Both ends of a choker band need finishing off and connecting to a ring. One design must serve both ends.

- The band is a row of thin steel cups at 1.0 mm pitch. Its section is 7 mm wide and 3 mm thick at the centreline, with both faces falling 0.3 mm towards rounded edges.
- Its ends are cut along a chevron: at one end the middle stands about 1.25 mm ahead of the troughs, at the other it lies as far behind. Neither may show from the side.
- On the band's centreline, beyond the cut, hangs a round ring of 0.9 mm wire with a 3.1 mm hole. That hole also takes another ring's 1.1 mm wire. The ring must swing freely.
- Pull: 30 N along the centreline.
- The links outside the cap must stay free, with nothing running into their 0.25 mm seams.
- No sharp edges on the neck; sweat.
- Quantity: 100,000 a year.

Solder would run into the seams, so the cap is made to be pinched on the band and laser welded through its faces. It is one blank of quarter-hard 316 strip, 0.4 mm thick, folded on a multi-slide.

Two lobed plates lie 3.0 mm apart on the band's crowns. Side walls 7.1 mm apart leave 0.05 mm a side and hide either cut end. They rise from 0.7 mm tabs on the lower plate, which keeps the bend lines straight, then follow a 45° taper to a neck 2.4 mm wide. Elsewhere they stop 0.02 mm short of the plates, close enough to tack, except just past each tab, where a gap of up to 0.4 mm is left beside the lower plate for about 0.6 mm.

The plates' edges are cut square, which is how the program shows them, and left so they would scratch the neck. The folded caps are therefore tumbled until those edges are rounded to about 0.1 mm. This is done before they go on the band, whose seams would catch the grit.

The strap that joins the plates is also the eye. It is 1.6 mm wide with a 1.5 mm inside radius, so the 0.9 mm wire swings freely. Plain tension is 30 / (2 × 1.6 × 0.4) = 23 MPa. Bending governs, at an estimated 280 MPa. Annealed strip is only sure of a yield of about 205, so the strap could open; hence the quarter-hard strip, which yields at 515 or more. As the bending is an estimate, the strap still needs a pull test.

CAD program (FreeCAD, mm):

```python
"""End cap. One blank: the side walls turn up from the lower plate, and the strap folds the upper plate down on them."""

from math import radians, tan
import FreeCAD as App
import Part
from FreeCAD import Vector

BAND_W = 7.0
BAND_T = 3.0
CAP_SHEET, CAP_BEND_R, CAP_PLAY, SEAM = 0.4, 0.4, 0.05, 0.02
CAP_W, CAP_H = BAND_W + 2 * (CAP_PLAY + CAP_SHEET), BAND_T + 2 * CAP_SHEET
LOBE_L, SHOULDER_X, TAPER = 2.0, 3.1, 45
TAB_L = 0.7  # each side wall starts behind the lobe, on the tab that raises it
CAP_NECK_W, CAP_NECK_X, CAP_NECK_R, CAP_EYE_W = 2.4, 7.2, 2.0, 1.6


def edges_at_x(shape, x):
    return [e for e in shape.Edges if all(abs(v.X - x) < 1e-6 for v in e.Vertexes)]


def cap_taper(bottom, height, inset=0):
    """The cap seen from above, from the shoulders to the neck."""
    side, neck = CAP_W / 2 - inset, CAP_NECK_W / 2 - inset
    shoulder = SHOULDER_X - inset * tan(radians(TAPER / 2))
    neck_start = shoulder + (side - neck) / tan(radians(TAPER))
    half = [(LOBE_L, side), (shoulder, side), (neck_start, neck), (CAP_NECK_X, neck)]
    points = [Vector(x, -y, bottom) for x, y in half] + [Vector(x, y, bottom) for x, y in half[::-1]]
    taper = Part.Face(Part.makePolygon(points + points[:1])).extrude(Vector(0, 0, height))
    taper = taper.makeFillet(CAP_NECK_R + inset, edges_at_x(taper, neck_start))
    return taper.makeFillet(CAP_BEND_R + CAP_SHEET - inset, edges_at_x(taper, shoulder))


def cap_plate(width, bottom):
    strip = Part.makeBox(2 * CAP_NECK_X, width, 2 * CAP_H, Vector(-CAP_NECK_X, -width / 2, -CAP_H))
    taper = cap_taper(bottom, CAP_SHEET).common(strip)
    start, end = Vector(LOBE_L, -width / 2, bottom), Vector(LOBE_L, width / 2, bottom)
    outline = Part.Wire([
        Part.Arc(start, Vector(0, 0, bottom), end).toShape(),
        Part.LineSegment(end, start).toShape(),
    ])
    lobe = Part.Face(outline).extrude(Vector(0, 0, CAP_SHEET))
    return lobe.fuse(taper)


def tab_block(width, bottom, radius):
    """A block as long as the tabs, from bottom up to mid-height, with its two long lower edges rounded."""
    block = Part.makeBox(TAB_L, width, -bottom, Vector(LOBE_L, -width / 2, bottom))
    low_edges = [
        e for e in block.Edges
        if abs(e.CenterOfMass.z - bottom) < 1e-6 and abs(abs(e.CenterOfMass.y) - width / 2) < 1e-6
    ]
    return block.makeFillet(radius, low_edges)


outer_r, inside = CAP_BEND_R + CAP_SHEET, BAND_T / 2

# The plates' edges are shown as cut: tumbling the folded cap rounds them to about 0.1
upper = cap_plate(CAP_W, inside)
lower = cap_plate(CAP_W - 2 * outer_r, -inside - CAP_SHEET)


def eye_point(x, z):
    return Vector(CAP_NECK_X + x, -CAP_EYE_W / 2, z)


eye_outline = Part.Wire([
    Part.Arc(eye_point(0, CAP_H / 2), eye_point(CAP_H / 2, 0), eye_point(0, -CAP_H / 2)).toShape(),
    Part.LineSegment(eye_point(0, -CAP_H / 2), eye_point(0, -inside)).toShape(),
    Part.Arc(eye_point(0, -inside), eye_point(inside, 0), eye_point(0, inside)).toShape(),
    Part.LineSegment(eye_point(0, inside), eye_point(0, CAP_H / 2)).toShape(),
])
eye = Part.Face(eye_outline).extrude(Vector(0, CAP_EYE_W, 0))

wall_h = inside - SEAM
walls = cap_taper(-wall_h, 2 * wall_h).cut(cap_taper(-wall_h, 2 * wall_h, CAP_SHEET))

tab_hollow = tab_block(CAP_W - 2 * CAP_SHEET, -inside, CAP_BEND_R)
tabs = tab_block(CAP_W, -CAP_H / 2, outer_r).cut(tab_hollow)

result = upper.multiFuse([eye, lower, tabs, walls]).removeSplitter()
Part.show(result)
```
